- A grippy pad is needed between a camera's right side and the upright plate beside it. It fills the 1 mm left between the plate and the camera's washers, and lets the camera's screws hold a tilt setting.
- Points are (y, height) from the aircraft's centre and deck, in mm.
- The plate is 1.5 mm thick, with two windows whose corners are R1: (-50.5, 30.3), (-58.5, 30.7), (-61, 27), (-52.7, 19); and (-50, 4.2), (-61, 4.2), (-62.8, 10), (-54.7, 13.5). The pad must stay in place with the camera out, and not stand proud of the plate's far face.
- M2 pivot screw at (-62.5, 22.3). Another moves on a 6 mm radius, from straight below to 45° toward the nose (-y).
- Room: y = -69.5 to -43, height 0 to 35.
- 3,000 a year.

The pad has to grip the camera and hold itself in the plate, so it is TPU. At this volume it is moulded, in a plain two-part tool, since every feature faces along one axis.

The sheet is 1 mm thick to fill the gap. Two keys rise 1.5 mm from it, flush with the plate's far face. They are 0.15 mm oversize on each side, so they stay in the windows without glue. Each is hollowed 1.3 mm deep inside a rim about 1.65 mm wide, which lets the rim give as it is pressed in and saves material.

A 2.2 mm hole and a curved slot of the same width pass the M2 screws through the whole 45° range. As the screws tighten, they squeeze the pad, and friction holds the tilt.

CAD program (FreeCAD, mm):

```python
"""Right insert."""

import FreeCAD as App
import Part
from FreeCAD import Vector
import math

SOFT_R = 0.6
SOFT_GRIP = 0.3  # interference across every press fit in TPU
SPACING = 35  # clear height between bottom and top plate
M2_CLEAR = 2.2
CAMERA_T, CAMERA_R = 1.5, 1
INSERT_T = 1
CAMERA_NIP = 0.05  # the upright camera plate is this much taller than the clear height, so that the top plate clamps it
CAMERA_H = SPACING + CAMERA_NIP
CAMERA_EDGE = [(-45, 0), (-45.5, 7), (-49, 14), (-49, 20), (-45.5, 28), (-45, CAMERA_H),
               (-65.5, CAMERA_H), (-65, 25.5), (-69.2, 21), (-69.2, 16), (-66, 9), (-65.5, 5), (-68, 2), (-68, 0)]
CAMERA_WINDOWS = [[(-50.5, 30.3), (-58.5, 30.7), (-61, 27), (-52.7, 19)], [(-50, 4.2), (-61, 4.2), (-62.8, 10), (-54.7, 13.5)]]
PIVOT = (-62.5, 22.3)
TILT_R, TILT_RANGE = 6, 45  # the camera's second M2 screw runs in this arc
INSERT_MARGIN = 0.3
KEY_GRIP = SOFT_GRIP / 2  # a side
KEY_RIM, KEY_HOLLOW = 1.5, 1.3


def outline(points, radius, grow=0):
    """A polygon with round corners, grown evenly all round."""
    turn = sum(a[0] * b[1] - a[1] * b[0] for a, b in zip(points, points[1:] + points[:1]))
    points = [Vector(x, y, 0) for x, y in (points if turn > 0 else points[::-1])]
    corners = []
    for a, b, c in zip(points[-1:] + points, points, points[1:] + points[:1]):
        u, v = (b - a).normalize(), (c - b).normalize()
        corner = b + (u + v).cross(Vector(0, 0, 1)) * (grow / (1 + u.dot(v)))
        setback = radius * u.cross(v).Length / (1 + u.dot(v))
        sagitta = radius * (2 / (u + v).Length - 1)
        corners.append((corner - u * setback, corner + (v - u).normalize() * sagitta, corner + v * setback))
    edges = []
    for corner, following in zip(corners, corners[1:] + corners[:1]):
        edges.append(Part.Arc(*corner).toShape())
        edges.append(Part.LineSegment(corner[2], following[0]).toShape())
    return Part.Face(Part.Wire(edges))


def camera_holes():
    """The pivot, and the arc for the screw that locks the tilt."""
    pivot = Vector(PIVOT[0], PIVOT[1], 0)

    def polar(radius, angle):
        a = math.radians(angle)
        return pivot + Vector(radius * math.cos(a), radius * math.sin(a), 0)

    r = M2_CLEAR / 2
    inner, outer = TILT_R - r, TILT_R + r
    start, end = -90, -90 - TILT_RANGE
    middle = (start + end) / 2
    start_tip = polar(TILT_R, start) + (polar(r, start + 90) - pivot)
    end_tip = polar(TILT_R, end) + (polar(r, end - 90) - pivot)
    slot = Part.Wire([
        Part.Arc(polar(outer, end), polar(outer, middle), polar(outer, start)).toShape(),
        Part.Arc(polar(outer, start), start_tip, polar(inner, start)).toShape(),
        Part.Arc(polar(inner, start), polar(inner, middle), polar(inner, end)).toShape(),
        Part.Arc(polar(inner, end), end_tip, polar(outer, end)).toShape(),
    ])
    hole = Part.Wire([Part.makeCircle(r, pivot)])
    return [Part.Face(slot), Part.Face(hole)]


def make_left_insert():
    """A soft pad on the camera plate's inner face; its two hollow keys fill the plate's windows."""
    pad = outline(CAMERA_EDGE, CAMERA_R, -INSERT_MARGIN).extrude(Vector(0, 0, -INSERT_T))
    for window in CAMERA_WINDOWS:
        key = outline(window, CAMERA_R + KEY_GRIP, KEY_GRIP).extrude(Vector(0, 0, CAMERA_T))
        hollow = outline(window, SOFT_R, -KEY_RIM)
        hollow.translate(Vector(0, 0, CAMERA_T))
        pad = pad.fuse(key).cut(hollow.extrude(Vector(0, 0, -KEY_HOLLOW)))
    for hole in camera_holes():
        pad = pad.cut(hole.extrude(Vector(0, 0, -INSERT_T)))
    return pad.removeSplitter()


result = make_left_insert().mirror(Vector(0, 0, 0), Vector(0, 0, 1))
Part.show(result)
```
